- Removable top plate of a mower, round its controls; it hides the cover's screws.
- Datum: mower's middle; x/y in mm, y rearward; z 0 on the cover's ledge.
- Cover: seat 154.6 wide, y −247 to 126.4; its opening reaches x ±53 and back to y 122, and x ±75.4 ahead of y −167; catches at x ±53, y −150, −70 and 70, undersides z −8.
- Stop key 80 × 41 at 0/−106; its end tabs, 89 across, stop at z −2. Its 4.6 hinge pin lies in open cradles at ±21.8/−150, pin top z −2, and must be held in.
- Panel 80 × 77 at 0/−40, top z 0.5.
- Rain pins: shared base 28.4 × 12.4 at 0/16.
- Knob 51 at 0/74.5, with eleven settings over 300° to be marked; its 56 flange, top z −6.1, must be held in.
- Charging rails: top z −7.5, in side slots y −234 to −170.
- Camera grilles: upper edges at x ±60, front y −235.3, top z −0.2, to be held in.
- Lid: its raised part behind the camera, 96 wide, y −210 to −165, has its top at z 0.5 and must be cleared.
- Sun and rain; prised off for service; 60,000 a year.

One plate does the work of several retainers. Its openings leave 1.5 mm round the stop key, 1 mm round the panel and 0.7 mm round the knob. The key's tabs and the knob's flange are wider than their openings, so the deck traps both. Small pads below it close the hinge cradles, hold the grilles and fill the slots above the rails.

The plate is 152.8 mm wide and arched by 2.2 mm, so rain runs to the sides. The controls lie in a shallow recess. The well round the knob is the lowest point and has a drain slot of 15 × 2 mm. Eleven ticks for the cutting height are sunk 0.4 mm into its floor.

Six clips replace screws, which would show. Their 0.7 mm barbs have 45° ramps, so the deck can be prised off without breaking them. Two slides form the barbs. ASA keeps its black surface in sunlight.

CAD program (FreeCAD, mm):

```python
"""Deck. Here z = 0 is the ground; the cover's ledge, the brief's z 0, lies at 248.5."""

import math
import FreeCAD as App
import Part
from FreeCAD import Vector

DIAL_Y, DIAL_SWING, DIAL_STEP = 74.5, 150, 30
KEY_Y = -106
KEY_LEVER = 44
COVER_WALL = 2.5
HOOD_NOSE = -247
LEDGE = 248.5
CROSS_SEAM = 126
DECK_X, DECK_EDGE, DECK_CROWN = 76.4, 250.8, 2.2
WINDOW_X = 53
CATCH_Z = 240.5
DECK_BARB = 0.7
CLIPS = (-150, -70, 70)
CONSOLE_W, CONSOLE_Y, CONSOLE_Z = 90, (-131.5, 120), 249
KEY_W = 80
KEY_L = 41
KEY_FOOT = 244.2
KEY_SHAFT = (4.6, 50)
KEY_CRADLE_X = 21.8
PANEL_W, PANEL_L, PANEL_Y = 80, 77, -40
RAIN_Y = 16
RAIN_X = 8
KNOB_D = 51
HEIGHT = 263
DIAL_WELL, DIAL_FLOOR = (80, 82), 245.5
RAIL_Z = 239.5
RAIL_T = 1.5
RAIL_TONGUE = (-204, -170)
RAIL_SLOT = (-234, RAIL_TONGUE[1])
FACE_Y, FACE_Z, FACE_LEAN = -222, 193, 13.5  # the camera's face, at its lower edge
NOSE_W = 149
GRILLE_W = 28.2
GRILLE_Z = (191.5, LEDGE - 0.2)
GRILLE_X = (NOSE_W - GRILLE_W) / 2


def slope(degrees):
    return math.tan(math.radians(degrees))


def both(points):
    """Each point on the left and on the right."""
    return [(side * p[0], *p[1:]) for p in points for side in (1, -1)]


def mirrored(half):
    """The whole of a symmetric outline from its +x half."""
    return [*half, *[(-p[0], *p[1:]) for p in half[::-1] if p[0]]]


def outline(w, l, r, x, y, z, inset=0):
    """A closed rectangular wire with corner radius r, moved inward by inset."""
    a, b = w / 2 - inset, l / 2 - inset
    corners = [(-1, -1, 180), (1, -1, 270), (1, 1, 0), (-1, 1, 90)]
    if not r:
        points = [Vector(x + i * a, y + j * b, z) for i, j, _ in corners]
        return Part.makePolygon([*points, points[0]])
    r = max(r - inset, 0.3)
    arcs = [
        Part.makeCircle(r, Vector(x + i * (a - r), y + j * (b - r), z), Vector(0, 0, 1), start, start + 90)
        for i, j, start in corners
    ]
    edges = []
    for k, arc in enumerate(arcs):
        edges.append(Part.makeLine(arcs[k - 1].Vertexes[-1].Point, arc.Vertexes[0].Point))
        edges.append(arc)
    return Part.Wire(edges)


def pad(w, l, r, z0, z1, draft=1, x=0, y=0):
    """A block w x l with corner radius r at z0, narrowing toward z1."""
    base = outline(w, l, r, x, y, z0)
    if not draft:
        return Part.Face(base).extrude(Vector(0, 0, z1 - z0))
    end = outline(w, l, r, x, y, z1, abs(z1 - z0) * slope(draft))
    return Part.makeLoft([base, end], True, True)


def slot(between, width, y, z0, z1):
    """A slot along x, with its end arcs' centres this far between."""
    c, r = between / 2, width / 2
    wire = Part.Wire([
        Part.makeLine(Vector(-c, y - r, z0), Vector(c, y - r, z0)),
        Part.Arc(Vector(c, y - r, z0), Vector(c + r, y, z0), Vector(c, y + r, z0)).toShape(),
        Part.makeLine(Vector(c, y + r, z0), Vector(-c, y + r, z0)),
        Part.Arc(Vector(-c, y + r, z0), Vector(-c - r, y, z0), Vector(-c, y - r, z0)).toShape(),
    ])
    return Part.Face(wire).extrude(Vector(0, 0, z1 - z0))


def crowned(half, edge, crown, foot, y0, y1, bevel=0.0):
    """A plate along y with an arched top."""
    side = [(half - bevel, edge), *([(half, edge - bevel)] if bevel else []), (half, foot)]
    points = [Vector(x, y0, z) for x, z in mirrored(side)]
    arch = Part.Arc(points[-1], Vector(0, y0, edge + crown), points[0]).toShape()
    wire = Part.Wire([arch, *Part.makePolygon(points).Edges])
    return Part.Face(wire).extrude(Vector(0, y1 - y0, 0))


def dial_marks():
    """The dial's ring and ticks, sunk into the well's floor."""

    def at(radius, degrees):
        a = math.radians(degrees)
        return Vector(radius * math.cos(a), DIAL_Y + radius * math.sin(a), DIAL_FLOOR)

    depth = 0.4
    outer, inner = KNOB_D / 2 + 3, KNOB_D / 2 + 2.1
    start, end = -90 - DIAL_SWING, -90 + DIAL_SWING
    ring = Part.Wire([
        Part.Arc(at(outer, start), at(outer, -90), at(outer, end)).toShape(),
        Part.makeLine(at(outer, end), at(inner, end)),
        Part.Arc(at(inner, end), at(inner, -90), at(inner, start)).toShape(),
        Part.makeLine(at(inner, start), at(outer, start)),
    ])
    marks = Part.Face(ring).extrude(Vector(0, 0, -depth))
    tick = Part.makeBox(4.5, 1, depth, Vector(KNOB_D / 2 + 4.5 - 4.5 / 2, DIAL_Y - 0.5, DIAL_FLOOR - depth))
    ticks = [
        tick.rotated(Vector(0, DIAL_Y, 0), Vector(0, 0, 1), angle)
        for angle in range(start, end + 1, DIAL_STEP)
    ]
    return marks.fuse(ticks).removeSplitter()


def face_y(z):
    return FACE_Y - (z - FACE_Z) * slope(FACE_LEAN)


def make_deck():
    middle, length = sum(CONSOLE_Y) / 2, CONSOLE_Y[1] - CONSOLE_Y[0]
    deck = crowned(DECK_X, DECK_EDGE, DECK_CROWN, LEDGE, HOOD_NOSE, CROSS_SEAM, 1.2)
    deck = deck.cut(crowned(49.5, LEDGE + 0.9, 0.9, LEDGE - 1, HOOD_NOSE + 2.5, CONSOLE_Y[0] - 3))

    deck = deck.fuse(pad(CONSOLE_W + 3, length + 3, 9, LEDGE + 1, CONSOLE_Z - COVER_WALL, 3, y=middle))
    deck = deck.cut(pad(CONSOLE_W - 2, length - 2, 7, CONSOLE_Z, HEIGHT, -15, y=middle))

    deck = deck.fuse(pad(DIAL_WELL[0] + 3, DIAL_WELL[1] + 3, 9, CONSOLE_Z - 1, DIAL_FLOOR - COVER_WALL, 25, y=DIAL_Y + 1))
    deck = deck.cut(pad(*DIAL_WELL, 7, CONSOLE_Z + 0.5, DIAL_FLOOR, 35, y=DIAL_Y + 1))
    deck = deck.cut(dial_marks())

    z0, z1 = DIAL_FLOOR - 4, DIAL_FLOOR + 11
    deck = deck.cut([
        pad(KEY_W + 3, KEY_L + 3, 7.5, z0, z1, 0, y=KEY_Y),
        pad(PANEL_W + 2, PANEL_L + 2, 7, z0, z1, 0, y=PANEL_Y),
        slot(2 * RAIN_X, 13.5, RAIN_Y, z0, z1),
        Part.makeCylinder(KNOB_D / 2 + 0.7, z1 - z0, Vector(0, DIAL_Y, z0)),
        slot(15 - 2, 2, DIAL_Y + DIAL_WELL[1] / 2 - 3.5, z0, z1),  # the well's drain
    ])

    parts = []
    for x, y in both([(KEY_CRADLE_X, KEY_Y - KEY_LEVER)]):
        # these shut the stop key's cradles
        parts.append(pad(2.2, KEY_SHAFT[0] - 0.3, 0, DECK_EDGE, KEY_FOOT + KEY_SHAFT[0] / 2 + 0.15, x=x, y=y))
    for x, y in both([(GRILLE_X + 1, face_y(GRILLE_Z[1]) - 1)]):
        # and these keep the grilles in
        parts.append(pad(GRILLE_W - 5, 1.6, 0, LEDGE + 0.5, LEDGE - 1.5, x=x, y=y))
    for x, y in both([(DECK_X - 0.9, sum(RAIL_SLOT) / 2)]):
        parts.append(pad(1.6, RAIL_SLOT[1] - RAIL_SLOT[0], 0, LEDGE + 0.5, RAIL_Z + RAIL_T + 0.3, 0.5, x, y))

    x, z = WINDOW_X - 0.1, CATCH_Z - 0.05
    hook = [(x - 1.6, LEDGE + 0.5), (x - 1.3, z - 3), (x - 0.5, z - 3), (x + 0.1 + DECK_BARB, z - 1), (x + 0.1 + DECK_BARB, z - DECK_BARB), (x, z + 0.1), (x, LEDGE + 0.5)]
    for y in CLIPS:
        profile = Part.makePolygon([Vector(px, y - 7, pz) for px, pz in [*hook, hook[0]]])
        clip = Part.Face(profile).extrude(Vector(0, 14, 0))
        clip = clip.common(pad(8, 12, 0, LEDGE + 1, z - 4, 1, x, y))
        parts += [clip, clip.mirror(Vector(0, 0, 0), Vector(1, 0, 0))]
    return deck.fuse(parts).removeSplitter()


result = make_deck()
Part.show(result)
```
